Four of these hold the upper side rails of a cleaning robot above its shelf.

- Datum: the shelf's top face. The rail's underside is 120.24 above it and parallel.
- Below, one M5 × 16 screw comes up through the 4.76 mm shelf. Above, one comes down through the 2.66 mm rail. Both lie on the post's axis.
- Room round the axis: 12 mm each way
- Load: staff may push the robot at rail height with 100 N, shared by four posts; the covers' weight is small beside it
- Dry interior, with an occasional splash
- Quantity: 12,000 a year

This is a spacer with a thread at each end, so a standard extruded profile does the job without any tooling. I take 20 × 20 mm with 6 mm slots, in 6063-T6, which fits the 24 mm square that is free.

The profile's 4.2 mm core hole is the tapping size for M5. Each end is tapped 15 mm deep. The screws reach in 11.2 mm through the shelf and 13.3 mm through the rail, so neither bottoms.

A quarter of the push, 25 N at 120 mm, tips the post about its edge, 10 mm from the screw. The screw then pulls with 25 × 120 / 10 = 300 N, or 21 MPa on its 14.2 mm² stress area.

The sawn length of 120.24 mm sets the rail's height, so all four are cut to one stop. The square ends spread the clamping over the plates.

The model, in CadQuery:

```python
"""Upper post."""

import cadquery as cq

PLATE = 4.76
SHELF_Z = 250
RAIL_Z = 375
SHELF_TOP = SHELF_Z + PLATE
POST_CORE = 4.2
POST_THREAD = 15


def post_section():
    """Corners of the 20 x 20 slot 6 profile."""
    quarter = [(10, -9), (10, -3), (8.2, -3), (8.2, -5.5), (6.6, -5.5), (4, -2.9), (4, 2.9), (6.6, 5.5), (8.2, 5.5), (8.2, 3), (10, 3), (10, 9)]
    return [(x * c - y * s, x * s + y * c) for c, s in ((1, 0), (0, 1), (-1, 0), (0, -1)) for x, y in quarter]


length = RAIL_Z - SHELF_TOP

result = (
    cq.Workplane("XY")
    .polyline(post_section())
    .close()
    .moveTo(0, 0)
    .circle(POST_CORE / 2)
    .extrude(length)
    .cut(cq.Workplane("XY").circle(5 / 2).extrude(POST_THREAD))
    .cut(cq.Workplane("XY", origin=(0, 0, length)).circle(5 / 2).extrude(-POST_THREAD))
)
```
